This cap closes the back of a small robot joint's motor and holds its rear bearing. The motor housing is 55 mm outside with a 44 mm bore, and six M3 bolts on a 49 mm circle pass through the cap to clamp the stack. From the housing's rear face backward, the 24 × 5 mm bearing fills the first 5 mm and a 30 N wave spring, 0.7 mm when fitted, presses on it. The brake, 36 mm across, mounts at 7 mm with three M2 screws on a 31 mm circle and reacts 0.15 N m. Three M2.5 posts for a circuit board stand on a 44 mm circle. Three 2.1 mm motor wires must get out without chafing. 900 a year.

The rear bearing has to run true with the front one, so the cap centres on the housing's bore with a 43.96 mm pilot, 1.5 mm long. The bearing seat opens on the same side as the pilot, so both can be cut in one chucking.

That seat is 24.02 mm, loose enough for the outer ring to slide under the spring. Behind it the bore narrows to 21 mm, and the 1.3 mm lip that remains holds the spring in.

I turn it from 6061 and drill it afterwards. The flange is 7 mm thick, which brings the brake to its place and gives the M2 threads 5.8 mm. Each wire has its own 3.2 mm hole with room for a sleeve. The holes lie 19.8 mm from the axis, between the brake and the bolts, with about 1.45 mm of metal between neighbours.

The model, in OpenSCAD:

```openscad
// Small rear cap. Z points forward, into the motor; the housing's rear face lies at z = -45.

$fn = 96;
eps = 0.01;

PITCH = [[2, 0.4], [2.5, 0.45]];
CLEAR = 3.4;  // M3
SLIP = 0.04;  // off the shaft of every pilot and bonded seat
LEAD = 0.5;  // lead-in chamfer

CAP_THICK = 7;
CAP_PILOT = 1.5;
body = 55;
pilot = 44;
tie_pcd = 49;
ties = 6;
tie_start = 0;
rear = -45;  // the housing's rear face
cap = rear - CAP_THICK;

BEARING_OD = 24;
BEARING_WIDTH = 5;
BEARING_SEAT = BEARING_OD + 0.02;  // the front ring is bonded in, the rear one slides on its wave spring
SEAL_OD = 21;
SPRING_FITTED = 0.7;
BRAKE_PCD = 31;
BRAKE_START = 90;
BRAKE_THREAD = 5.8;
LEAD_RADIUS = 19.8;
LEAD_HOLE = 3.2;
LEAD_ANGLES = [76.5, 90, 103.5];
STANDOFF_PCD = 44;
STANDOFF_START = 30;
STANDOFF_THREAD = 4;

lip = rear - BEARING_WIDTH - SPRING_FITTED;
nose = rear + CAP_PILOT;

// Corners [diameter, z] or [diameter, z, chamfer] as plain [radius, z] points.
function chamfered(points) = let (n = len(points)) [
    for (i = [0 : n - 1])
        let (here = [points[i][0] / 2, points[i][1]])
        if (len(points[i]) == 2) here
        else for (j = [(i + n - 1) % n, (i + 1) % n])
            let (way = [points[j][0] / 2, points[j][1]] - here)
            here + way * points[i][2] / norm(way)
];

function polar(radius, angle) = [radius * cos(angle), radius * sin(angle)];

function circle_of(count, pcd, start = 0) =
    [for (k = [0 : count - 1]) polar(pcd / 2, start + 360 * k / count)];

// Holes go up from the cap's rear face.
module drilled(places, d, depth)
    for (p = places)
        translate([p[0], p[1], cap - eps])
            cylinder(d = d, h = depth + 2 * eps);

// A blind thread, drilled two pitches deeper.
module tapped(places, d, depth) {
    pitch = lookup(d, PITCH);
    for (p = places)
        translate([p[0], p[1], cap - eps]) {
            cylinder(d = d, h = depth + eps);
            cylinder(d = d - pitch, h = depth + 2 * pitch + eps);
        }
}

module cap_section()
    polygon(chamfered([
        [SEAL_OD, cap, 0.3],
        [SEAL_OD, lip],
        [BEARING_SEAT, lip],
        [BEARING_SEAT, nose, 0.3],
        [pilot - SLIP, nose, 0.3],
        [pilot - SLIP, rear],
        [body, rear, 0.3],
        [body, cap, LEAD]
    ]));

BRAKE_CIRCLE = circle_of(3, BRAKE_PCD, BRAKE_START + 60);
STANDOFF_CIRCLE = circle_of(3, STANDOFF_PCD, STANDOFF_START);
LEAD_HOLES = [for (angle = LEAD_ANGLES) polar(LEAD_RADIUS, angle)];

difference() {
    rotate_extrude($fn = 192) cap_section();
    drilled(circle_of(ties, tie_pcd, tie_start), CLEAR, CAP_THICK + CAP_PILOT);
    drilled(LEAD_HOLES, LEAD_HOLE, CAP_THICK + CAP_PILOT);
    tapped(BRAKE_CIRCLE, 2, BRAKE_THREAD);
    tapped(STANDOFF_CIRCLE, 2.5, STANDOFF_THREAD + 0.7);
}
```
